Cold filler wire, 0.8 mm thick, has to arrive at the weld pool in a steady line. Design the nozzle that guides it over the last stretch.

A clamp 12 mm wide grips the nozzle between a flat steel link and a groove that is 4.36 mm deep and 4.6 mm wide. Measured along the wire from the clamp's middle, the tungsten's point is 38 mm away, with a ceramic cup of 19.5 mm close above the line. On the other side a plastic conduit, 8 mm outside and 4 mm inside, is pushed on by hand and must stay on without a clip. The feeder's push must not shift the nozzle in its clamp. It works near the arc's heat, and wears, so it should be quick to replace. We use 60 a year on new heads.

Brass turns cleanly, lets steel wire slide, and carries heat back to the clamp. The nozzle is turned from 5 mm rod, 44 mm long.

Its nose ends 23 mm from the clamp's middle, so the wire runs free for only 15 mm. The last 5 mm are thinned to 2.8 mm. A 1.2 mm bore guides the wire over 14 mm; behind it the bore opens to 2.5 mm, so that the fine drill stays short. With small chamfers alone, flat rings would catch the wire's end on its way in: one from 3 to 3.8 mm at the tail, and one from 1.7 to 2.5 mm at the fine bore. So both have a 60 degree cone: one opens the tail to 3.6 mm, and one leads from 2.5 down to 1.2 mm behind the fine bore, left by a drill ground to that point. Along the wall of the conduit the wire's middle runs 1.6 mm off the axis, and the tail's cone reaches out to 1.8 mm. The wire's end is rounded before it is threaded.

The clamp holds a waist of 4.4 mm, slightly more than its groove is deep, so the screw really squeezes it. Shoulders at both ends of the waist take the wire's push.

Three barbs on the tail rise from 4.2 to 5 mm. They stretch the conduit's 4 mm bore and bite when it is pulled. The first barb's ramp begins lower, at 3.8 mm, so that the conduit can be started by hand: a tail that ended at 4.2 mm would be 0.2 mm larger than the bore.

The model, in CadQuery:

```python
"""Wire tip. The conduit is pushed over the three barbs of its tail."""

import cadquery as cq

LINK_W = 12
TIP_D = 5
TIP_WAIST = (4.4, -LINK_W / 2 - 0.05, LINK_W / 2 + 0.05)  # its shoulders take the push of the wire
TIP_X = (-23, -18, -7.7, 21)  # nose, shoulder, wide end of the fine bore's cone, tail
NOSE_D, FINE_BORE_D, BORE_D = 2.8, 1.2, 2.5
EDGE, WAIST_EDGE = 0.25, 0.1  # lead-ins of the corners
BARBS, BARB_PITCH, BARB_RAMP, BARB_LAND, BARB_ROOT_D = 3, 4.4, 2.6, 0.4, 4.2  # they bite into the 4 mm bore of the conduit
TAIL_D, TAIL_MOUTH_D = 3.8, 3.6  # the tail's end slips into the conduit, and its cone takes in the wire

BARB_FEET = [TIP_X[3] - k * BARB_PITCH for k in range(BARBS + 1)]  # where each ramp begins, from the tail on; the last is the collar


def wire_tip_section():
    """Half the section as (radius, z), from the tail's mouth down the outside and back up the bore."""
    root, crest = BARB_ROOT_D / 2, TIP_D / 2
    nose, waist = NOSE_D / 2, TIP_WAIST[0] / 2
    fine, bore, mouth = FINE_BORE_D / 2, BORE_D / 2, TAIL_MOUTH_D / 2
    bottom, shoulder, cone, tail = TIP_X
    waist_low, waist_high = TIP_WAIST[1:]

    points = [(mouth, tail)]
    for start, foot in zip([TAIL_D / 2] + (BARBS - 1) * [root], BARB_FEET):
        points += [
            (start, foot),
            (crest, foot - BARB_RAMP),
            (crest, foot - BARB_RAMP - BARB_LAND),
            (root, foot - BARB_RAMP - BARB_LAND),
        ]
    points += [
        (root, BARB_FEET[-1]),
        (crest, BARB_FEET[-1]),
        (crest, waist_high + WAIST_EDGE),
        (crest - WAIST_EDGE, waist_high),
        (waist, waist_high),
        (waist, waist_low),
        (crest - WAIST_EDGE, waist_low),
        (crest, waist_low - WAIST_EDGE),
        (crest, shoulder + EDGE),
        (crest - EDGE, shoulder),
        (nose, shoulder),
        (nose, bottom + EDGE),
        (nose - EDGE, bottom),
        (fine + EDGE, bottom),
        (fine, bottom + EDGE),
        # cones of 60 degrees lead the wire in
        (fine, cone - (bore - fine) * 3 ** 0.5),
        (bore, cone),
        (bore, tail - (mouth - bore) * 3 ** 0.5),
    ]
    return points


result = (
    cq.Workplane("XZ")
    .polyline(wire_tip_section())
    .close()
    .revolve(360, (0, 0, 0), (0, 1, 0))
)
```
